This arm joins a drive wheel and a trailing caster under a warehouse robot. Sizes run from the wheel's axle: x forward, y up, z outward from the wheel reducer's mounting face.

- Reducer: inboard of z = 0; pilot 80, twelve M6 threads on a 94 circle.
- Wheel: 180 diameter, 44 wide, centred at z = 39. Shield what lies above it.
- Pivot: a 20 mm pin along z at x -140, y -32, between chassis lugs at z -1.6 and 51.6. It carries up to 3.8 kN and rocks 2.8 degrees each way.
- Rubber stops: 32 across, tops at y -46, at x -300 and 116, z 14.
- Caster: plate top at y 2, swivel at x -310, z -66, trail 18, four M8 holes 70 apart each way.
- Corner panel: an upright steel sheet behind the tail; its near face runs through x -344, z 0 and x -316, z 32.
- Motor drive: 88 x 56, facing outward round x -165, y 20; two M4 screws 100 apart. It sheds heat through its back.
- 1,500 a year.

One casting can join a plate, a hood, a boss and a shelf that point in different directions, and 1,500 a year suits sand moulds. I choose A356 with 1.5 degrees of draft, and 1 degree on the shelf.

The plate is 12 mm thick under the reducer. The wheel starts only 5 mm beyond it, so the reducer's screws are countersunk. A hood with 4 mm of room covers all but the wheel's outer 4 mm.

The pivot boss is 50 mm long and takes a flanged bush at each end. The arm bends most there: 3.8 × 140 × 170/310 = 292 N m. A plate 18 thick and 64 deep sees about 24 MPa. The caster also twists the tail: 1.7 kN, up to 66 + 18 + 11 = 95 mm from the plate's middle, gives 162 N m. Where the tail is 59 deep, that is about 31 MPa of shear, as hard on the metal as 54 MPa of pull. Heat-treated to T6, A356 yields at about 165 MPa, three times as much.

The caster stands inboard on a shelf 19.5 mm thick at its root and milled to about 16 for the caster's plate. Where the milling starts, about 1.7 kN at up to 50 + 18 = 68 mm gives 116 N m, or some 32 MPa over the 88 mm width that is left beside the corner panel. An R8 fillet eases the root.

A crest above the pivot carries a milled pad, which takes the motor drive's heat. The lower edges are sloped so that they land flat on the stops.

CAD program (CadQuery, mm):

```python
"""Right rocker, placed as in the brief. The constants give places in the robot's axes: x to the right of its middle, y forward, z up from the floor."""

import math
import cadquery as cq

CLEAR = {3: 3.4, 4: 4.5, 5: 5.5, 6: 6.6, 8: 9, 10: 11}  # clearance holes, ISO 273
SIDES = (-1, 1)
UP = (0, 0, 1)
DOWN = (0, 0, -1)
RIGHT = (1, 0, 0)
REAR = (0, -1, 0)
FRONT = (0, 1, 0)


def polar(r, angle):
    return r * math.cos(math.radians(angle)), r * math.sin(math.radians(angle))


LENGTH = 950
STOP_ANGLE = 41
DECK_Z = 40
DRAFT = 1.5
CASTER_X, CASTER_Y, CASTER_H, CASTER_HOLES = 180, 310, 92, 70
WHEEL_D = 180
AXLE_Z = WHEEL_D / 2
ROCKER_X, ROCKER_BACK, ROCKER_WEB, ROCKER_T = 246, 2, 12, 22  # its pads' place; from them to its back, the web's face and the face of the motor drive's pad
ROCKER_TOP, ROCKER_TAIL, ROCKER_CREST = 108, -330, (190, 24)  # height and end of the tail; length and rise of the crest behind the wheel drive
ARCH_R, ARCH_W = (94, 105), 57  # mudguard
CASTER_SEAT, CASTER_SEAT_T, ROCKER_CORNER = 100, 19.5, 414  # its side; thickness at the root; where it is cut back from the corner panel
CASTER_SEAT_EDGE_R, CASTER_SEAT_ROOT_R = 3, 8
PIVOT_Y, PIVOT_Z, ROCK = -140, 58, 2.8  # so many degrees each way take a bump or dip of 11
PIVOT_BOSS = (40, 50)
PIVOT_BUSH = (23, 16.5, 30, 1.5)
BUFFER_D = 32
BUFFER_T = 4
BUFFER_Y = (-300, 116)
BEVEL_NOSE = 80
BEVEL_PCD = 94
COUNTERSINK = 13.44
WHEEL_DRIVE, WHEEL_DRIVE_AT = (88, 56, 34), (-165, 110)  # on the rocker, above its pivot: y, z
EAR = 6

PIVOT = (PIVOT_Y, PIVOT_Z - AXLE_Z)
ROCKER_SEAT = cq.Plane((-CASTER_Y, CASTER_H - AXLE_Z, CASTER_X - ROCKER_X), RIGHT, REAR)
ROCKER_CUT = cq.Plane((-polar(ROCKER_CORNER, STOP_ANGLE)[0], 0, polar(ROCKER_CORNER, STOP_ANGLE)[1] - ROCKER_X), FRONT, (polar(1, STOP_ANGLE)[0], 0, -polar(1, STOP_ANGLE)[1]))
DRIVE_SCREWS = [(WHEEL_DRIVE_AT[0] + end * (WHEEL_DRIVE[0] / 2 + EAR), WHEEL_DRIVE_AT[1] - AXLE_Z) for end in SIDES]


def buffer_land(y, tilt):
    """The two ends of the edge that comes down flat on a buffer."""
    c, s = polar(1, tilt)
    ends = [(y + end * BUFFER_D / 2 - PIVOT_Y, DECK_Z + BUFFER_T - PIVOT_Z) for end in SIDES]
    return [(PIVOT[0] + u * c - v * s, PIVOT[1] + u * s + v * c) for u, v in ends]


def arch(r, z):
    """Round the wheel above, and open below."""
    return cq.Workplane("XY", origin=(0, -r / 2, z)).slot2D(3 * r, 2 * r, 90)


def caster_seat(top):
    """The shelf for the rear caster, with a fillet where it leaves the tail's back."""
    outline = cq.Sketch().rect(CASTER_SEAT, CASTER_SEAT_T).vertices().fillet(CASTER_SEAT_EDGE_R)
    seat = (
        cq.Workplane("XY", origin=(-CASTER_Y, top - CASTER_SEAT_T / 2, ROCKER_BACK))
        .placeSketch(outline)
        .extrude(CASTER_X - CASTER_SEAT / 2 - ROCKER_X, taper=1)
    )
    slab = cq.Workplane("XY", origin=(0, 0, ROCKER_BACK)).rect(LENGTH, WHEEL_D).extrude(ROCKER_BACK)
    root_edges = cq.selectors.BoxSelector(
        (-CASTER_Y - CASTER_SEAT / 2 - 1, top - CASTER_SEAT_T - 1, ROCKER_BACK - 0.1),
        (-CASTER_Y + CASTER_SEAT / 2 + 1, top + 1, ROCKER_BACK + 0.1),
    )
    tail = (
        cq.Workplane("XY", origin=(ROCKER_TAIL, top - CASTER_SEAT_EDGE_R, ROCKER_BACK))
        .moveTo(LENGTH / 2, -WHEEL_D / 2)
        .rect(LENGTH, WHEEL_D)
        .extrude(-CASTER_SEAT_ROOT_R, taper=DRAFT)
    )
    root = seat.union(slab).edges(root_edges).fillet(CASTER_SEAT_ROOT_R).intersect(tail)
    return root.union(seat)


def rocker_casting():
    back, top = cq.Plane((0, 0, ROCKER_BACK), RIGHT, UP), ROCKER_TOP - AXLE_Z
    tail, nose = buffer_land(BUFFER_Y[0], -ROCK), buffer_land(BUFFER_Y[1], ROCK)
    crest_x, (crest_l, crest_h) = WHEEL_DRIVE_AT[0] + 15, ROCKER_CREST
    rocker = (
        cq.Workplane(back)
        .polyline([
            (-LENGTH / 2, top - WHEEL_D),
            (LENGTH / 2, top - WHEEL_D),
            (LENGTH / 2, top),
            (crest_x + crest_l / 2, top),
            (crest_x + crest_l / 2 - crest_h, top + crest_h),
            (crest_x - crest_l / 2 + crest_h, top + crest_h),
            (crest_x - crest_l / 2, top),
            (-LENGTH / 2, top),
        ])
        .close()
        .extrude(ROCKER_T - ROCKER_BACK - 2, taper=DRAFT)
    )
    rocker = rocker.union(arch(ARCH_R[1], ROCKER_BACK).extrude(ARCH_W - ROCKER_BACK, taper=DRAFT))
    outline = (
        cq.Workplane(back)
        .polyline([(ROCKER_TAIL, WHEEL_D), (ROCKER_TAIL, -12), *tail, (PIVOT_Y, -46), (-ARCH_R[0], -46), (-30, -57), (30, -57), *nose, (nose[1][0], -12), (ARCH_R[1] + 3, top + 2), (ARCH_R[1] + 3, WHEEL_D)])
        .close()
        .extrude(ARCH_W, taper=DRAFT)
    )
    rocker = rocker.intersect(outline)
    boss = cq.Workplane(back).moveTo(*PIVOT).circle(PIVOT_BOSS[0] / 2).extrude(PIVOT_BOSS[1] - 2 * ROCKER_BACK, taper=DRAFT)
    rocker = rocker.union(boss).cut(arch(ARCH_R[0], ROCKER_WEB).extrude(ARCH_W, taper=-DRAFT))
    pad = (  # pad that takes the wheel drive's heat
        cq.Workplane("XY", origin=(WHEEL_DRIVE_AT[0], DRIVE_SCREWS[0][1], ROCKER_WEB))
        .slot2D(2 * abs(DRIVE_SCREWS[0][0] + 16 - WHEEL_DRIVE_AT[0]) + 40, 40)
        .extrude(ROCKER_T - ROCKER_WEB, taper=DRAFT)
    )
    rocker = rocker.union(pad)
    for at, out, r in (((0, 0, ROCKER_BACK), DOWN, BEVEL_PCD / 2 + 8), ((*PIVOT, ROCKER_BACK), DOWN, PIVOT_BOSS[0] / 2 - 2), ((*PIVOT, PIVOT_BOSS[1] - ROCKER_BACK), UP, PIVOT_BOSS[0] / 2 - 2)):
        # pads that are faced
        rocker = rocker.union(cq.Workplane(obj=cq.Solid.makeCone(r, r - 0.05 * ROCKER_BACK, ROCKER_BACK, cq.Vector(*at), cq.Vector(*out))))
    return rocker.union(caster_seat(top))


def make_right_rocker():
    seat = cq.Workplane(ROCKER_SEAT)
    rocker = (
        rocker_casting()
        .cut(seat.box(CASTER_SEAT + 2, CASTER_SEAT, CASTER_SEAT_T, centered=(True, True, False), combine=False))
        .cut(cq.Workplane(ROCKER_SEAT).rarray(CASTER_HOLES, CASTER_HOLES, 2, 2).circle(4).extrude(-CASTER_SEAT_T))
        .cut(cq.Workplane(ROCKER_CUT).rect(LENGTH, LENGTH).extrude(-LENGTH))
    )
    for at, d in (((0, 0), BEVEL_NOSE), (PIVOT, PIVOT_BUSH[0])):
        rocker = rocker.copyWorkplane(cq.Workplane(cq.Plane((*at, 0), RIGHT, DOWN))).cskHole(d, d + 1, 90)
    rocker = rocker.cut(cq.Workplane(obj=cq.Solid.makeCone(PIVOT_BUSH[0] / 2, PIVOT_BUSH[0] / 2 + 0.5, 0.5, cq.Vector(*PIVOT, PIVOT_BOSS[1] - 0.5))))
    return (
        rocker.copyWorkplane(cq.Workplane("XY", origin=(0, 0, ROCKER_WEB)))
        .polarArray(BEVEL_PCD / 2, 0, 360, 6)
        .cskHole(CLEAR[6], COUNTERSINK, 90)
        .cut(cq.Workplane("XY", origin=(0, 0, ROCKER_T)).pushPoints(DRIVE_SCREWS).circle(2).extrude(-14))
    )


result = make_right_rocker()
```
